Design a cross-frame for the flooded hull of a robotic fish. It holds the dry tubes in line and ties two hull bays together. Positions are y, z from the centre line, in millimetres.
- Tubes of 60 outside run through at (0, 0) and (±57.2, −33). They slide in lengthways, with three domed screw heads standing 1.7 proud at 0°, 110° and 250°, counted from the top, or from the bottom on the middle tube.
- Leads to another tube further forward pass round (0, 66).
- Four M5 tie rods at (±68, ±70) clamp the frame between 13 mm sleeves of the two bays, which leave 6 mm between them.
- The hull is about 193 wide inside here. The side panels of the two bays meet at the frame's front face, and their seam needs backing.
- Two foam floats, 53 × 64 × 66 long, are bonded to the aft face at (±59, 30) and lift about 2 N each.
- Water must pass low down. Two a year.

Loads are small and the outline follows the hull, so a flat PETG print is enough, and it costs little for two a year.

The web is 6 mm thick, to fill the space between the sleeves; the tie rods then clamp it directly. Six millimetres is a short seat for a long tube, so collars carry the holes forward to 12 mm. They print upward from the web without support. Each hole is 60.8 mm, which lets a tube slide with 0.4 mm all round, and has three notches facing the screw heads. The heads' rims run close to the notches' edges, so I would try the first print on a loaded tube.

Plain floats would stand in the way of the side tubes' top screws. Their undersides lie at z = −2, and those heads reach −33 + 30 + 1.7 = −1.3, so each would plough 0.7 mm into the foam behind the web. I have therefore asked the floats' designer for a groove 8 mm wide and 2 mm deep along each underside, at y = ±57.2. It leaves 1.3 mm over the heads, and the web's notches open fully into it.

A fourth hole of the same size at the top passes the leads. At each side a lip, 80 mm high, also stands forward 6 mm and backs the panels' seam. A 26 mm hole below the centre tube lets water through; the floats cover two more.

CAD program (CadQuery, mm):

```python
"""Aft bulkhead. It closes the front of the hull's aft bay (bay 0); x runs forward, y and z from the centre line."""

import math
import cadquery as cq

CONE_X = 110
BAY = 110
TIP_X = 585
BAND_Z = 80
WALL = 3
GAP = 0.3
FULLNESS = 2.6  # of the cross-section, where 2 is an ellipse
HULL = (  # x, half width, half height
    (-5, 54, 73), (60, 78, 95), (110, 92, 111), (170, 98, 127), (230, 100, 138), (290, 100, 146), (345, 100, 150),
    (400, 100, 147), (447, 96, 137), (484, 78, 109), (527, 52, 68), (562, 28, 35), (579, 14, 17), (TIP_X, 4, 4))
ROD_Y = 68
ROD_Z = 70
SLEEVE_D = 13
BULKHEAD, WEB, COLLAR, SEAM_LIP_Y = 12, 6, 4.5, 91
BULKHEAD_Z = BAND_Z - WALL - GAP
TUBE_CIRCLE = 66  # the three clear tubes lie at 120 degrees round the motor tube
TUBE_Y, TUBE_Z = TUBE_CIRCLE * math.sin(math.radians(120)), TUBE_CIRCLE * math.cos(math.radians(120))
CRADLE_PLAY, WATER_WAY_D, WATER_WAY_Z = 0.4, 26, -54
FOAM_Y = 59
FOAM_Z = 30
CLEAR = {2: 2.4, 3: 3.4, 4: 4.5, 5: 5.5, 6: 6.6}
TUBE_OD = 60
RETAINER_ANGLES = (0, 110, 250)  # uneven, so that each cap and each tube goes in one way round only
FAR = 170
SIDES = (-1, 1)


def across(x):
    """The plane square to the fish at x, with y and z as its axes."""
    return cq.Workplane("YZ", origin=(x, 0, 0))


def stations(rows, offset):
    """Sections (x, half width, half height) on smooth curves through the rows, offset from the skin; closer toward the front."""
    steps = [math.hypot(b[0] - a[0], b[2] - a[2]) for a, b in zip(rows, rows[1:])]
    rates = [[(v - u) / h for u, v in zip(a, b)] for a, b, h in zip(rows, rows[1:], steps)]
    slopes = [rates[0], *([2 * p * q / (p + q) if p * q > 0 else 0 for p, q in zip(a, b)] for a, b in zip(rates, rates[1:])), rates[-1]]
    found, count = [], 2 * len(rows)
    for i in range(count + 1):
        s, k = sum(steps) * (1 - (1 - i / count) ** 1.35), 0
        while k < len(steps) - 1 and s > steps[k]:
            s, k = s - steps[k], k + 1
        t, h = s / steps[k], steps[k]
        ends = list(zip(rows[k], rows[k + 1], slopes[k], slopes[k + 1]))
        x, wide, high = ((1 + 2 * t) * (1 - t) ** 2 * a + t * (1 - t) ** 2 * h * p + t * t * (3 - 2 * t) * b + t * t * (t - 1) * h * q for a, b, p, q in ends)
        dx, dw, dh = (6 * t * (t - 1) * (a - b) / h + (3 * t - 1) * (t - 1) * p + t * (3 * t - 2) * q for a, b, p, q in ends)
        shift = -offset * dh / math.hypot(dx, dh)
        wide += offset * math.hypot(1, dw / dx) + shift * dw / dx
        if offset >= 0 or wide > 6:
            found.append((x + shift, wide, high + offset * dx / math.hypot(dx, dh)))
    return found


def skin(offset=0, rows=HULL):
    """The solid inside the skin, or inside a surface offset from it."""
    turns = [math.radians(15 * k + 52.5) for k in range(24)]
    reach = [(abs(math.cos(t)) ** FULLNESS + abs(math.sin(t)) ** FULLNESS) ** (-1 / FULLNESS) for t in turns]
    ovals = [
        [cq.Vector(x, wide * r * math.cos(t), high * r * math.sin(t)) for t, r in zip(turns, reach)]
        for x, wide, high in stations(rows, offset)]
    return cq.Solid.makeLoft([
        cq.Wire.assembleEdges([cq.Edge.makeSpline(oval, periodic=True, parameters=list(range(25)))]) for oval in ovals])


def inside_hull(x):
    """The cross-section of a wall that slips into the hull at x."""
    slab = across(x).rect(2 * FAR, 2 * FAR).extrude(1)
    return cq.Workplane(obj=skin(-WALL - GAP)).intersect(slab).faces("<X").val()


def cradle(x, y, z, start):
    """The hole for a dry tube, with notches that let its three retaining screws pass."""
    hole = across(x).center(y, z).circle(TUBE_OD / 2 + CRADLE_PLAY).extrude(BULKHEAD)
    for angle in RETAINER_ANGLES:
        hole = hole.polarArray(TUBE_OD / 2, start + angle, 360, 1).rect(4.6, 7).extrude(BULKHEAD)
    return hole


RODS = [(a * ROD_Y, b * ROD_Z) for a in SIDES for b in SIDES]
TUBES = [(-TUBE_Y, TUBE_Z), (TUBE_Y, TUBE_Z), (0, TUBE_CIRCLE)]  # right, left, top

x0 = CONE_X + BAY - WEB
bulkhead = (
    across(x0)
    .rect(2 * FAR, 2 * BULKHEAD_Z).extrude(WEB)
    .moveTo(0, TUBE_CIRCLE).circle(TUBE_OD / 2 + 8).extrude(WEB)
)

# collars round the tubes, and two lips that back the panels' seam
for y, z in [(0, 0), *TUBES]:
    bulkhead = bulkhead.moveTo(y, z).circle(TUBE_OD / 2 + COLLAR).extrude(BULKHEAD)
bulkhead = (
    bulkhead
    .pushPoints([(side * (FAR / 2 + SEAM_LIP_Y), 0) for side in SIDES]).rect(FAR, BAND_Z).extrude(BULKHEAD)
    .copyWorkplane(across(x0 + WEB))
    .pushPoints(RODS).circle(SLEEVE_D / 2 + GAP).cutBlind(BULKHEAD)
)

hull = cq.Solid.extrudeLinear(inside_hull(x0), cq.Vector(BULKHEAD, 0, 0))
bulkhead = bulkhead.intersect(cq.Workplane(obj=hull))

for y, z in TUBES:
    bulkhead = bulkhead.cut(cradle(x0, y, z, 90))
bulkhead = (
    bulkhead.cut(cradle(x0, 0, 0, -90))
    .copyWorkplane(across(x0))
    .pushPoints(RODS).circle(CLEAR[5] / 2).cutBlind(BULKHEAD)
    # these let the water through
    .pushPoints([(0, WATER_WAY_Z), *[(side * FOAM_Y, FOAM_Z) for side in SIDES]])
    .circle(WATER_WAY_D / 2).cutBlind(BULKHEAD)
)

result = bulkhead
```
